A balancer's aluminium case hangs on this shaft and must turn freely round it below a hook. Take the underside of the case's boss as datum: the boss has a 12.2 mm bore and is 27.5 mm high, and the hook's lower face lies 29 mm up. The hook has a 12 mm blind bore 16.5 mm deep and a 5 mm cross rivet 37 mm above the datum. Below the boss there is room 18.5 mm across and 7 mm high before the rope drum begins. The shaft is put in from below. It must hold 1.47 kN in tension, in greased service indoors, and 8,000 are used each year.

The case needs a broad shoulder under its boss, and the shaft must pass up through the bore, so it is a headed pin. Cold heading forms it from 23MnB4 wire with little waste; it is then cross drilled and tempered to class 8.8.

The 11.9 mm stem turns with 0.3 mm of play in the boss and fits the hook's bore with 0.1 mm. It is 45 mm long, which leaves 0.5 mm at the bottom of that bore. The head is 18 mm across and 4 mm high. It presses on the aluminium with 1,470 N / 138 mm² = 11 MPa.

The weakest section is at the 5.1 mm rivet hole, where 52 mm² remain: 28 MPa, against a yield of 640 MPa. Below the hook 1.5 mm stays free, so the swivel can't bind.

The model, in FreeCAD:

```python
"""Hook shaft, drawn upside down: z = 0 is the underside of the case's boss, and z points down.

SEAT_Z and HOOK_Z are heights of the boss's underside and the hook's lower face above the balancer's spindle.
"""

import FreeCAD as App
import Part
from FreeCAD import Vector

SEAT_Z = 62
HOOK_Z = 91
RIVET_Z = 8
SHAFT_D = 11.9
SHAFT_HEAD = (18, 4)
SHAFT_IN = 16
SHAFT_HOLE_Z = SEAT_Z - HOOK_Z - RIVET_Z
RIVET_HOLE = 5.1


def turned(*profile):
    """A solid of revolution from (radius, place along the axis)."""
    points = [Vector(r, 0, z) for r, z in profile]
    face = Part.Face(Part.makePolygon(points + points[:1]))
    return face.revolve(Vector(0, 0, 0), Vector(0, 0, 1), 360)


def headed(d, length, head, height):
    """A pin's profile, from the tip to the top of its head; the head bears at z = 0."""
    return [(0, -length), (d / 2 - 0.4, -length), (d / 2, 0.4 - length), (d / 2, 0), (head / 2, 0), (head / 2, height - 0.5), (head / 2 - 0.5, height), (0, height)]


def shaft_profile():
    return headed(SHAFT_D, HOOK_Z + SHAFT_IN - SEAT_Z, *SHAFT_HEAD)


shaft = turned(*shaft_profile())
hole = Part.makeCylinder(RIVET_HOLE / 2, 2 * SHAFT_D, Vector(0, -SHAFT_D, SHAFT_HOLE_Z), Vector(0, 1, 0))

result = shaft.cut(hole)
Part.show(result)
```
